- Closes the back of a router's gantry and braces its two uprights against leaning sideways.
- Datum: the X screw's height, the gantry's middle and the uprights' rear edges; mm.
- The uprights stand 406 apart. Their screw holes, for M5, are 5 in from the rear edge, at heights -60, -42, 43 and 70.
- The carriage's saddle runs past 12 in front of the rear edges. A trip pin on it, at height 20, reaches to 5.
- Two limit switches, 6.4 thick and 7.8 over their screw heads, belong in front of the beam at ±160.6 across, clear of the saddle. Each has two M2 screws, at heights 9.25 and 18.75, and is set 1.5 either way along the beam.
- Their wires leave to the rear. A hexagon key must reach the motor coupling's screw, at -186, height 8.5.
- Behind hangs a chain tray with M4 screws at 0 and ±135, height 45; chain and lines weigh about 1 kg.
- A mount that the wiring loom is tied to also sits behind, on one M4 screw at -178, height -43.
- Cutting pushes with 100 N; a stall spreads the uprights with 680 N.
- 800 a year.

The switches and the trip pin need depth just where the saddle leaves only 12 mm. So the beam is 10 mm thick, with a channel 7 mm deep along its front. The 6.4 mm switches lie in it, with only their screw heads 0.8 mm proud, the pin passes 2 mm clear of its floor, and the saddle clears the beam by 2 mm.

The channel runs the whole length, so an extrusion brings it ready made. Milling it from plate would turn 0.48 kg into chips 800 times a year. The alloy is 6063-T6; the ends are milled to 406 mm, because this length sets the uprights' distance.

The section is 149 mm high. Above and below the channel it keeps its full 10 mm, enough for four M5 threads in each end. They spread over 130 mm of height, which lets the beam hold the corners square.

The channel's floor is 3 mm thick. Slots in it let the switches shift along, and two 6 mm holes pass the wires and the key. The M4 threads for the tray and the loom's mount are in the thick part.

The model, in OpenSCAD:

```openscad
// Beam. The origin is the brief's datum; the heights in the constants count from the bench, 275 below the X screw.

$fn = 96;
eps = 0.1;

PLATE_T = 15;
DIE_R = 0.4;  // the corners of extruded sections
SPAN = 406;  // between the uprights
UPRIGHT_TOP = 367;
HIGH_KNEE_Z = 206;
REAR_CHAMFER = 12;
BEAM_T = 10;
BEAM_WEB = 3;
BEAM_CHANNEL = 70;
BEAM_SCREW_ZS = [215, 233, 318, 345];
BEAM_WIRE_X = -195;
BEAM_WIRE_Z = 262;
BEAM_WIRE_D = 6;
UPRIGHT_X = SPAN / 2 + PLATE_T;
X_TRAVEL = 301;
X_SCREW_Z = 275;
X_DOG_Z = 295;
COUPLING_L = 30;
COUPLING_HUB = 10;
COUPLING_SCREW_R = 8.5;
COUPLING_GAP = 7;
SWITCH_PITCH = 9.5;
SWITCH_SLOT_W = 2.5;
SWITCH_SET = 3;  // the slots' length between their end centres; each switch is set to open 0.4 before the carriage meets its rubber buffer
DOG_ALONG = 6;  // where a dog stands over its switch at the end of travel
DOG_ABOVE = 10.1;
X_TRAY_SCREW_XS = [-135, 0, 135];
X_TRAY_SCREW_Z = 320;
BEAM_MOUNT = [-178, 232];  // behind the beam
PITCH = 0.8;  // M5
CORE = 4.2;
SIDES = [-1, 1];

// A tapped blind hole that ends in the drill's point.
module tapped(m, depth) {
    drilled = depth + 2 * PITCH;
    rotate_extrude()
        polygon([
            [0, eps], [m / 2, eps], [m / 2, -depth], [CORE / 2, -depth],
            [CORE / 2, -drilled], [0, -drilled - 0.3 * CORE]
        ]);
}

// Cuts a profile through from the rear face, at a height above the bench.
module through_rear(x, z, depth) {
    translate([x, 0, z - X_SCREW_Z])
        rotate([-90, 0, 0])
            translate([0, 0, -depth - eps])
                linear_extrude(depth + 2 * eps)
                    children();
}

module switch_slot(length = SWITCH_SET, width = SWITCH_SLOT_W) {
    hull()
        for (s = SIDES)
            translate([s * length / 2, 0])
                circle(d = width);
}

// The channel takes the switches and their dog.
module beam_section() {
    low = HIGH_KNEE_Z - X_SCREW_Z;
    high = UPRIGHT_TOP - REAR_CHAMFER - X_SCREW_Z;
    edge = BEAM_CHANNEL / 2;
    step = BEAM_T - BEAM_WEB;
    offset(r = DIE_R) offset(delta = -DIE_R)
        offset(r = -DIE_R) offset(delta = DIE_R)
            polygon([
                [0, low], [0, high], [-BEAM_T, high], [-BEAM_T, edge],
                [-BEAM_WEB, edge - step], [-BEAM_WEB, step - edge],
                [-BEAM_T, -edge], [-BEAM_T, low]
            ]);
}

module beam() {
    difference() {
        rotate([90, 0, 90])
            linear_extrude(SPAN, center = true)
                beam_section();

        // screws from the uprights
        for (s = SIDES, z = BEAM_SCREW_ZS)
            translate([s * SPAN / 2, -BEAM_T / 2, z - X_SCREW_Z])
                rotate([0, s * 90, 0])
                    tapped(5, 11.5);

        // cable tray and loom mount
        for (x = X_TRAY_SCREW_XS)
            through_rear(x, X_TRAY_SCREW_Z, BEAM_T) circle(d = 4);
        through_rear(BEAM_MOUNT[0], BEAM_MOUNT[1], BEAM_T) circle(d = 4);

        // switches at both ends of the travel
        for (side = SIDES, s = SIDES)
            through_rear(side * (X_TRAVEL / 2 + DOG_ABOVE),
                         X_DOG_Z - DOG_ALONG + s * SWITCH_PITCH / 2, BEAM_WEB)
                switch_slot();

        // wire grommet and access to the coupling's screw
        through_rear(BEAM_WIRE_X, BEAM_WIRE_Z, BEAM_WEB) circle(d = BEAM_WIRE_D);
        through_rear(COUPLING_GAP + COUPLING_L - COUPLING_HUB / 2 - UPRIGHT_X,
                     X_SCREW_Z + COUPLING_SCREW_R, BEAM_WEB)
            circle(d = BEAM_WIRE_D);
    }
}

beam();
```
